The last gear of a servo turns the user's horn. Origin: underside of its lower bearing, on the axis, z up, mm.

- Lower bearing, 8 × 16 × 4, on a fixed spigot ending at z 4; upper bearing, bore 8, z 12.4 to 16.4, fixed in the cover.
- Pinion: 15 teeth, module 0.6, 20°, shift +0.3, axis 17.12 away, teeth z 2.55 to 8.85; reduction 2.8. A wheel 24.55 across, on the pinion's axis, passes overhead at z 8.85 to 11.85.
- Horn: 15-tooth spline, 7.6 over teeth, 6.7 at the root, z 18.05 to 25.05; M3 screw, 6.2 deep.
- Sensor coupler: 6.69 × 4.6, 2.6 high; its round ends grip a pocket of 6.6 × 4.8 above the lower bearing, centred at y −0.4.
- Stop pin, 3 × 6, at y 9.5, standing 2.9 above the gear, 620 N; it stops the gear 105° each way from there, still 3.5 clear of the wheel.
- Stall 5.9 N m; link pull up to 670 N at z 24.95.
- Greased; 10,000 a year.

Gear, journal and spline are one piece, so no joint carries the 5.9 N m. It is 16MnCr5, turned in two chuckings, milled, hobbed, case-hardened and ground on the bearing seats.

The reduction makes 42 teeth, with a shift of −0.3 to suit the pinion. They are 5.5 mm wide and end at z 8.15, 0.7 mm under the wheel. Below them the hub is 22 mm across, less than the tooth root, so the hob runs out freely.

The lower bearing presses into a 15.992 mm pocket with 3 mm of wall round it. The coupler's pocket lies above, off the axis as asked. The 7.99 mm journal slides into the upper bearing, so the cover lifts off.

The spline has round milled flutes, because a hob would run into the journal. A 6.6 mm neck gives the cutter its run-out. It is drilled 2.5 mm and sees 107 MPa of torsion at stall, and 670 N × 7.8 mm bends it to about 190 MPa.

The bearings do not stand that pull. 670 N × 22.95 / 12.4 puts 1,240 N on the upper one, which is rated 710 N static, and the tooth force comes on top. No shape of this gear cures that, since the brief fixes the pull and the bearings' size and places. The lead engineer must choose. Bearings rated for the 1,240 N and the tooth force's 140 N are wider and need a taller case. With the present ones, a link that may stall the servo must sit at least 20 mm out, where pull and tooth force together put 680 N on the upper one; that gives up the whole disc horn, whose holes end 16 mm out, and the other horns' inner holes at stall, and the user must be told so.

CAD program (build123d, mm):

```python
"""Output gear. Gear, journal and spline in one piece; z = 0 is its underside, while the Z_ heights count from the servo's foot."""

import math
from collections import namedtuple
from build123d import *

LEAD_IN = 0.3
Z_DECK = 36.4
Teeth = namedtuple("Teeth", "module count shift backlash")
PRESSURE_ANGLE = 20
OUTPUT_TEETH = Teeth(0.6, 42, -0.3, 0.015)


def tip_d(t):
    return t.module * (t.count + 2 + 2 * t.shift)


def root_d(t):
    return t.module * (t.count - 2.5 + 2 * t.shift)


DECK_T, SUMP_DROP = 2.2, 1.5  # the deck under the gears: its thickness, and how far its middle is sunk
Z_MOTOR = Z_DECK - SUMP_DROP  # underside of the deck's sunk middle
Z_FLOOR = Z_MOTOR + DECK_T
AXLE_D = 3
STOP_PIN_D = 3
STOP_PIN_R = 9.5
STOP_HOLE_DEEP = 3.2
RUN = 0.03
BUSH_FLANGE_T = 0.4
BEARING_BORE = 8
BEARING_D = 16
BEARING_W = 4
SHOULDER_D, BEARING_RELIEF, BEARING_RELIEF_D = 9, 0.4, 11.4
RING_PRESS = 0.008
JOURNAL_PLAY = 0.01
END_FLOAT = 0.2
Compound_gear = namedtuple("Compound_gear", "bore collar_d collar_l face")
FIRST = Compound_gear(AXLE_D + RUN, 4.8, 1.5, 3.2)
THIRD = Compound_gear(AXLE_D + RUN, 7.5, 3, 6.3)
EDGE = 0.2
GEAR_GAP, FILM, AXLE_FLOAT = 0.7, 0.05, 0.25
Z_FIRST = Z_FLOOR + BUSH_FLANGE_T + FILM
Z_SECOND = Z_LOWER_BEARING = Z_FIRST + FIRST.collar_l + GEAR_GAP
Z_THIRD = Z_FIRST + FIRST.collar_l + FIRST.face + FILM + THIRD.face + THIRD.collar_l  # the third gear hangs pinion down from its level
Z_GEAR_TOP = Z_THIRD - THIRD.collar_l - GEAR_GAP  # the upper face of this gear's teeth
Z_COVER_BUSH = Z_THIRD + AXLE_FLOAT - 2 * FILM
Z_UPPER_BEARING = Z_COVER_BUSH + BUSH_FLANGE_T
OUTPUT_HUB_D, OUTPUT_FACE = 22, 5.5
OUTPUT_HUB_L = Z_GEAR_TOP - OUTPUT_FACE - Z_LOWER_BEARING
Z_JOURNAL_END, Z_SPLINE, Z_SHAFT_END = 56.9, 57.8, 64.8
SPLINE_TEETH, SPLINE_D, SPLINE_ROOT_D, NECK_D = 15, 7.6, 6.7, 6.6  # 15-tooth giant-servo spline
SPLINE_CHAMFER, HORN_SINK = 0.4, 0.5
FLUTE_R = 0.8  # round flutes, since a hob would run out into the journal
FLUTE_AT, SHAFT_FILLET = SPLINE_ROOT_D / 2 + FLUTE_R, 0.5
HORN_THREAD, HORN_PITCH, HORN_THREAD_DEEP, HORN_DRILL_DEEP = 3, 0.5, 7, 9
JOURNAL_D, BEARING_POCKET_D = BEARING_BORE - JOURNAL_PLAY, BEARING_D - RING_PRESS  # g6 and M6
COUPLER_L = 6.6
COUPLER_W = 4.8
COUPLER_H = 2.6
POT_SHAFT_D = 3
POT_FLAT = 2.2
COUPLER_Y = (POT_FLAT - POT_SHAFT_D) / 2  # the coupler's pocket lies off the axis, so the sensor's shaft with its one flat enters one way only


def polar(radius, degrees):
    return radius * math.cos(math.radians(degrees)), radius * math.sin(math.radians(degrees))


def level(z):
    return Plane.XY.offset(z)


def pin(d, z0, z1, at=(0, 0), draft=0):
    """A round post or core pin that is d across at z0 and narrows by its draft toward z1."""
    plane = Plane((*at, z0), z_dir=(0, 0, z1 - z0), x_dir=(1, 0, 0))
    if draft:
        return Solid.make_cone(d / 2, d / 2 - abs(z1 - z0) * math.tan(math.radians(draft)), abs(z1 - z0), plane)
    return Solid.make_cylinder(d / 2, abs(z1 - z0), plane)


def lead_in(d, z, way, at=(0, 0), size=LEAD_IN):
    """The chamfer at the mouth of a hole that runs from z up (way 1) or down (-1)."""
    return Solid.make_cone(d / 2 + size, d / 2 - size, 2 * size, Plane((*at, z), z_dir=(0, 0, way), x_dir=(1, 0, 0)))


def turned(points):
    """The solid of revolution about z of a half section given as (diameter, z)."""
    with BuildPart() as body:
        with BuildSketch(Plane.XZ):
            Polygon(*[(d / 2, z) for d, z in points], align=None)
        revolve(axis=Axis.Z)
    return body.part


def toothed(t, beyond=0):
    """The outline of involute teeth with round roots, one of them centred on +x; beyond runs the flanks on past the tip."""
    angle = math.radians(PRESSURE_ANGLE)
    pitch_r, root_r, tip_r = t.module * t.count / 2, root_d(t) / 2, tip_d(t) / 2 + beyond
    base_r = pitch_r * math.cos(angle)
    thickness = t.module * (math.pi / 2 + 2 * t.shift * math.tan(angle)) - t.backlash

    def half(r):
        roll = math.acos(min(base_r / r, 1))
        return math.degrees(thickness / 2 / pitch_r + math.tan(angle) - angle - math.tan(roll) + roll)

    start, step = max(base_r, root_r + 0.4 * t.module), 360 / t.count
    edges = []
    for middle in (k * step for k in range(t.count)):
        edges += [Edge.make_three_point_arc(*[polar(r, middle + side * half(r)) for r in (start, (start + tip_r) / 2, tip_r)]) for side in (-1, 1)]
        edges.append(Edge.make_three_point_arc(*[polar(tip_r, middle + side * half(tip_r)) for side in (-1, 0, 1)]))
        edges.append(Edge.make_three_point_arc(polar(start, middle + half(start)), polar(root_r, middle + step / 2), polar(start, middle + step - half(start))))
    return Face(Wire(edges))


def tooth_gaps(t, z0, z1):
    """What the hob takes from a blank between z0 and z1."""
    with BuildPart() as gaps:
        with BuildSketch(level(z0)):
            Circle(tip_d(t) / 2 + 1)
            add(toothed(t, 0.03), mode=Mode.SUBTRACT)
        extrude(amount=z1 - z0)
    return gaps.part


top, seat, journal_end, spline, end = (z - Z_LOWER_BEARING for z in (Z_GEAR_TOP, Z_UPPER_BEARING - END_FLOAT, Z_JOURNAL_END, Z_SPLINE, Z_SHAFT_END))
outer, relief = tip_d(OUTPUT_TEETH), BEARING_W + BEARING_RELIEF
with BuildPart() as gear:
    add(turned([(0, relief), (BEARING_RELIEF_D, relief), (BEARING_RELIEF_D, BEARING_W), (BEARING_POCKET_D, BEARING_W), (BEARING_POCKET_D, LEAD_IN), (BEARING_POCKET_D + 2 * LEAD_IN, 0),
                (OUTPUT_HUB_D, 0), (OUTPUT_HUB_D, OUTPUT_HUB_L), (outer, OUTPUT_HUB_L), (outer, top - EDGE), (outer - 2 * EDGE, top),
                (SHOULDER_D, top), (SHOULDER_D, seat), (JOURNAL_D, seat), (JOURNAL_D, journal_end - EDGE), (JOURNAL_D - 2 * EDGE, journal_end),
                (NECK_D, journal_end), (NECK_D, spline), (SPLINE_D, spline), (SPLINE_D, end - SPLINE_CHAMFER), (SPLINE_D - 2 * SPLINE_CHAMFER, end), (0, end)]))
    fillet([e for e in gear.edges().filter_by(GeomType.CIRCLE) if abs(e.radius - SHOULDER_D / 2) + abs(e.arc_center.Z - top) < 0.01], SHAFT_FILLET)
    with BuildSketch(level(spline)):
        with PolarLocations(FLUTE_AT, SPLINE_TEETH):
            Circle(FLUTE_R)
    extrude(amount=end - spline, mode=Mode.SUBTRACT)
    add([pin(HORN_THREAD, end, end - HORN_THREAD_DEEP), pin(HORN_THREAD - HORN_PITCH, end, end - HORN_DRILL_DEEP), lead_in(HORN_THREAD, end, -1, size=HORN_SINK)], mode=Mode.SUBTRACT)
    add([pin(STOP_PIN_D, top, top - STOP_HOLE_DEEP, (0, STOP_PIN_R)), lead_in(STOP_PIN_D, top, -1, (0, STOP_PIN_R), EDGE)], mode=Mode.SUBTRACT)
    with BuildSketch(level(relief)):
        with Locations((0, COUPLER_Y)):
            SlotOverall(COUPLER_L, COUPLER_W)
    extrude(amount=COUPLER_H, mode=Mode.SUBTRACT)
    add(tooth_gaps(OUTPUT_TEETH, OUTPUT_HUB_L, top), mode=Mode.SUBTRACT)

result = gear.part
```
